- Seat for the shaft drive that raises a machine platform. Each machine takes four identical ones, 160 a year.
- Beams: two 120 x 120 mm box sections, horizontal. A drive shaft runs parallel to each, 120 mm outside its centreline and 80 mm above its top.
- Three seats lie on top of the beams. Each carries a bevel gearbox, a 130 mm cube centred on the shaft line, with through holes for M10 at 104 x 104 mm.
- The fourth lies under a beam, below one gearbox. A hydraulic motor hangs from it, with a 140 mm square flange and the same holes.
- The motor's vertical shaft joins that gearbox on the cube's centre. It is 35 mm thick at the upper seat; its 60 mm coupling reaches 11 mm below the beam.
- Load: up to 330 N m of torque in any direction.

The gearboxes stand almost wholly beside the beam, so each needs a plate that reaches out from the beam and sets its height.

The plate is laser-cut from 15 mm S235, tapped M10 and welded to the beam. The thickness does two jobs. It lifts the cube's centre to the shaft: 15 + 65 = 80 mm. Rolled plate and welding can put this out by half a millimetre or more, so each gearbox is lined up before its shafts are coupled: shims go under it, or under the shaft's other supports if the seat stands high. It also carries the torque. The bolted gearbox stiffens the plate beneath it, and at the beam's edge the stress is 330,000/(180 x 15²/6) = 49 N/mm².

The plate is 255 mm long and 180 mm wide. It covers the beam's full 120 mm, for long welds, and extends 135 mm beyond it under the gearbox. The inner threads clear the beam's edge by 3 mm, so they can be tapped right through.

A 70 x 130 mm window with rounded corners lets the motor's shaft pass, and leaves 5 mm on each side of the 60 mm coupling. Only one gearbox needs it, but cutting it in all four keeps them interchangeable.

The model, in FreeCAD:

```python
"""Bevel seat. The origin is on the plate's underside, in line with the cube's centre; the beam's centreline is at x = -120."""

import FreeCAD as App
import Part
from FreeCAD import Vector


def grid(du, dv, nu=2, nv=2, at=(0, 0)):
    return [(at[0] + (i - (nu - 1) / 2) * du, at[1] + (j - (nv - 1) / 2) * dv) for i in range(nu) for j in range(nv)]


SIDE_BOX = (120, 120, 6)
WORM_X = 120
BEVEL_BOLTS = (104, 104)
BEVEL_SEAT_T = 15


def window(w, h, start, end, r):
    box = Part.makeBox(w, h, end - start, Vector(-w / 2, -h / 2, start))
    corners = [e for e in box.Edges if e.BoundBox.ZLength > (end - start) / 2]
    return box.makeFillet(r, corners)


def bore(d, start, end, at):
    return [Part.makeCylinder(d / 2, end - start, Vector(x, y, start)) for x, y in at]


x_min = -WORM_X - SIDE_BOX[0] / 2
part = Part.makeBox(75 - x_min, 180, BEVEL_SEAT_T, Vector(x_min, -90, 0))
part = part.cut(window(70, 130, 0, BEVEL_SEAT_T, r=30))
part = part.cut(bore(10, 0, BEVEL_SEAT_T, grid(*BEVEL_BOLTS)))

result = part
Part.show(result)
```
